Behind the piston of an air gripper, a ring magnet has to travel with the piston so that outside switches can sense it. This part carries the magnet and also lands on the rear cover when the gripper closes empty. Its landing face is the datum.
- Magnet: 28 × 18 × 2.5 mm, brittle, pressed forward against the piston's face 4.8 mm from the datum by a rubber washer of 24 × 18 × 1 mm that should be squeezed to 0.8 mm.
- Piston: a pilot 12.9 mm across reaches back to 3.6 mm from the datum.
- Screw: M5 countersunk, head 11.2 mm, from behind, below the datum face; it clamps with about 3,000 N.
- Cover: a cup 29 mm across and 2.5 mm deep receives the part. Landing force is up to 508 N.
- The field must reach the switches. Yearly need: 3,000.

Steel would draw the magnet's field away from the switches, so the holder is 6061-T6 aluminium, turned from bar and anodised.

The washer's seat follows from the stack: 4.8 − 2.5 − 0.8 = 1.5 mm from the datum. A 17.8 mm hub centres washer and magnet. It ends 0.2 mm short of the piston's face, so the screw's force goes through the 12.9 mm pilot in its 13 mm recess and never through the magnet.

The countersink lets the screw's head sit 0.2 mm below the landing face. Around it, a foot 18 mm across stands 0.3 mm proud of the rim. It lands on about 149 mm², or 3.4 MPa at 508 N, and air can reach the rest of the rear face at once when the piston must leave.

The rim is 28 mm across, like the magnet, and clears the cup by 0.5 mm all round.

The model, in CadQuery:

```python
"""Magnet holder."""

import cadquery as cq

EDGE = 0.3
MAGNET_D = 28
MAGNET_T = 2.5
WASHER_FITTED = 0.8
HOLDER_FOOT_D, HOLDER_FOOT_H, HOLDER_T = 18, 0.3, 1.2
HOLDER_HUB_D, HUB_GAP = 17.8, 0.2  # the hub stops short of the piston, so that the screw clamps the pilot
PILOT_SEAT_D = 13
PILOT_H = 1.2
HOLDER_SEAT = HOLDER_FOOT_H + HOLDER_T
HOLDER_H = HOLDER_SEAT + WASHER_FITTED + MAGNET_T - HUB_GAP
STACK_HOLE_D = 5.5
STACK_HEAD_D = 11.2
STACK_SUNK = 0.2


def half_section(*points):
    """A closed outline of (radius, height) points, ready to revolve about Z."""
    return cq.Workplane("XZ").polyline(points).close()


foot, rim, hub, seat = HOLDER_FOOT_D / 2, MAGNET_D / 2, HOLDER_HUB_D / 2, PILOT_SEAT_D / 2
floor = HOLDER_H + HUB_GAP - PILOT_H
holder = (
    half_section(
        (0, 0), (foot, 0), (foot + HOLDER_FOOT_H, HOLDER_FOOT_H), (rim - EDGE, HOLDER_FOOT_H), (rim, HOLDER_FOOT_H + EDGE),
        (rim, HOLDER_SEAT), (hub, HOLDER_SEAT), (hub, HOLDER_H - EDGE), (hub - EDGE, HOLDER_H),
        (seat + EDGE, HOLDER_H), (seat, HOLDER_H - EDGE), (seat, floor), (0, floor))
    .revolve(360, (0, 0, 0), (0, 1, 0))
    .faces("<Z").workplane(origin=(0, 0, 0))
    .cskHole(STACK_HOLE_D, STACK_HEAD_D + 2 * STACK_SUNK, 90, depth=HOLDER_H)
)

result = holder
```
